A bearing support on a linear stage is clamped to an aluminium profile by two M4 screws from above. Each needs something in the profile's slot to pull against.

- The slot's mouth is 4.5 mm wide through a lip 1.4 mm thick. Below the lip the room is 8.4 mm wide and 3.9 mm high, and open at the profile's end. In its floor, under the mouth, a groove 4.5 mm wide takes the screw's tip and ends 5.8 mm below the lip.
- The screw reaches 5.1 mm below the lip and is tightened to 2.4 N m, about 3 kN.
- The part must not turn while the screw is tightened, nor dent the lips, which yield at 240 MPa.
- It slides in from the end before assembly and stays there.
- The stage works in dry rooms. With two in each, 4,000 are needed a year.

The soft side of this joint is the aluminium lip, so length matters most. A standard 7 mm square nut would rest on about 17 mm² and press at some 170 MPa. At 16 mm long and 8 mm wide, this nut has about 46 mm² on the lips and presses at 65 MPa.

The 8 mm width leaves 0.4 mm in the slot: enough to slide, too little to turn. The 3.5 mm thickness also leaves 0.4 mm and gives five pitches of M4 thread, which C45 steel holds at 3 kN. The thread runs right through, since the screw's tip passes the nut.

Bright flat bar already has the width, thickness and edges, so the piece is only sawn to length, drilled and tapped in a jig, and tumbled. Zinc plating keeps rust off the steel.

The model, in FreeCAD:

```python
"""Slot nut."""

import FreeCAD as App
import Part
from FreeCAD import Vector

M4 = 4
THREAD_MOUTH = 0.2  # countersink beyond a thread
SLOT_NUT_L, SLOT_NUT_W, SLOT_NUT_T, SLOT_NUT_R = 16, 8, 3.5, 0.3  # spreads the bracket's pull along the slot's lips


def tapped_hole(d, depth):
    """A countersunk metric thread."""
    down = Vector(0, 0, -1)
    mouth = d / 2 + THREAD_MOUTH
    hole = Part.makeCylinder(d / 2, depth, Vector(0, 0, 0), down)
    countersink = Part.makeCone(mouth, 0, mouth, Vector(0, 0, 0), down)
    return hole.fuse(countersink)


nut = Part.makeBox(
    SLOT_NUT_L, SLOT_NUT_W, SLOT_NUT_T,
    Vector(-SLOT_NUT_L / 2, -SLOT_NUT_W / 2, -SLOT_NUT_T),
)
long_edges = [e for e in nut.Edges if abs(e.Length - SLOT_NUT_L) < 1e-6]
nut = nut.makeFillet(SLOT_NUT_R, long_edges)
nut = nut.cut(tapped_hole(M4, SLOT_NUT_T))

result = nut
Part.show(result)
```
